Under each stern of a shallow survey boat, a ducted propeller draws water from a tunnel in the keel. This part keeps weed out of the tunnel's mouth.

Datum: the keel's flat bottom, at the front face of an upright plate that closes the tunnel's rear end; distances forward and down.

- The mouth runs from 0 to 145 mm forward. It is about 96 mm wide, and its edges are rounded 6 mm.
- The keel is ASA. From the mouth's middle it is flat for roughly 70 mm inboard and 60 mm outboard.
- The inlet in the rear plate has a 77 mm bore and reaches 21.5 mm down. The duct behind it is 70 mm across and hangs 24 mm down.
- The flow must not be throttled.
- The stern rests on this part ashore and slides over it when grounding: about 100 N.
- Weed should slide off aft.
- Every millimetre downwards adds draught.
- 200 a year.

The inlet reaches below the keel, so the guard must too. Its floor lies 24 mm down inside and 28 mm outside, which also lifts the duct 4 mm clear of the ground. From the front it slopes down over 100 mm, about 13°, so weed and stones ride under it.

There are 18 slots, each 42 x 10 mm, along the flow. Their 7,170 mm² is about 1.9 times the duct's 3,850 mm². The bars between them are 4 mm wide.

I form it from ASA sheet, which cements to the ASA keel. A raised tool leaves the floor thick, about 4 mm, and the flange true. The slots are routed afterwards. The flange is 167 x 128 mm and surrounds the mouth at the front and both sides. Left square, its front edge would be a step of 4 mm, which can catch weed and stones before they reach the slope. So that edge is planed to a bevel on its underside, 3 mm high and 12 mm long, which at 14° is about as steep as the slope. It leaves an edge 1 mm thick.

If five bars share 100 N at mid-length, 20 N x 42 mm / 8 over 10.7 mm³ gives 10 MPa. One sharp stone under a single bar would give 49 MPa, above ASA's yield, so hard landings on gravel remain a weak spot.

The model, in CadQuery:

```python
"""Weed guard. A slotted wedge whose flange is cemented round the tunnel's mouth; the boat stands on it ashore.
X runs aft, with the rear plate's front face at x = 787; z runs up from the keel's flat bottom."""

import cadquery as cq

BOND = 0.15  # gap for the cement, between flange and keel and at the rear plate
EDGE_R = 6
GUARD_X, GUARD_W, GUARD_DROP, GUARD_T = (635, 735, 787), (50, 40), 28, 4  # nose, knee and rear edge; half widths at the hull and at the floor
GUARD_FLANGE, GUARD_RUN, GUARD_FRAME = (167, 128), 25, (260, 170)
GUARD_SLOT, GUARD_SLOTS, GUARD_BAR = (42, 10), (3, 6), 4
GUARD_BEVEL = (12, 3)  # length and height, under the flange's front edge, so that weed and stones meet a step of about 1 mm, not 4


def moved_in(points, inset):
    """An open line of corners, moved to its right by inset."""
    points = [cq.Vector(*p) for p in points]
    rights = [cq.Vector((b - a).y, -(b - a).x).normalized() for a, b in zip(points, points[1:])]
    return [p + (m + n) * (inset / (1 + m.dot(n))) for p, m, n in zip(points, rights[:1] + rights, rights + rights[-1:])]


def raised(points, height=8):
    """The line with both its ends run on, up to the height."""
    def end(p, q):
        return p + (p - q) * ((height - p.y) / (p.y - q.y))

    a, b, c, d = points
    return [(p.x, p.y) for p in (end(a, b), b, c, end(d, c))]


def slab(outline, reach=400):
    """An outline in x and z, drawn out to both sides."""
    return cq.Workplane("XZ").polyline(outline).close().extrude(reach, both=True)


def guard_body(grow):
    """The guard's room, hanging from a plate at the hull's bottom; grown by the wall, its outside. It runs on past the rear edge."""
    (nose, knee, back), (top, bottom), floor = GUARD_X, GUARD_W, GUARD_T - GUARD_DROP
    line = moved_in([(back + GUARD_RUN, 0), (back + GUARD_RUN - 6, floor), (knee, floor), (nose, 0)], -grow)
    across = moved_in([(top, 0), (bottom, floor), (-bottom, floor), (-top, 0)], -grow)
    wedge = (
        slab(raised(line))
        .intersect(cq.Workplane("YZ").polyline(raised(across)).close().extrude(900))
        .edges("not >Z")
        .fillet(EDGE_R + grow)
    )
    under = -BOND - grow
    base = (
        cq.Workplane("XY")
        .box(*GUARD_FRAME, 20, centered=(False, True, False))
        .translate((back + GUARD_RUN + 15 - GUARD_FRAME[0], 0, under))
    )
    # the hollow edges, where the wedge meets the plate's underside
    meeting = cq.selectors.BoxSelector(
        (nose - 10, -top - 10, under - 0.01),
        (back + GUARD_RUN + 10, top + 10, under + 0.01),
    )
    return wedge.union(base).edges(meeting).fillet(EDGE_R - grow)


outside, inside, (length, width) = guard_body(GUARD_T), guard_body(0), GUARD_FLANGE
(run, rise), front, low = GUARD_BEVEL, GUARD_X[2] - BOND - length, -BOND - GUARD_T  # the flange's front edge and underside

room = (
    cq.Workplane("XY")
    .box(length, width, 2 * GUARD_DROP, centered=(False, True, False))
    .translate((front, 0, -2 * GUARD_DROP))
)
bevel = slab([(front - run, low + 2 * rise), (front + 2 * run, low - rise), (front - run, low - rise)])

pitch = GUARD_SLOT[0] + GUARD_BAR
slots = (
    cq.Workplane("XY", origin=(GUARD_X[2] - GUARD_BAR / 2 - GUARD_SLOTS[0] * pitch / 2, 0, 0))
    .rarray(pitch, GUARD_SLOT[1] + GUARD_BAR, *GUARD_SLOTS)
    .slot2D(*GUARD_SLOT)
    .extrude(-GUARD_DROP)
)

result = outside.cut(inside).intersect(room).cut(bevel).cut(slots)
```
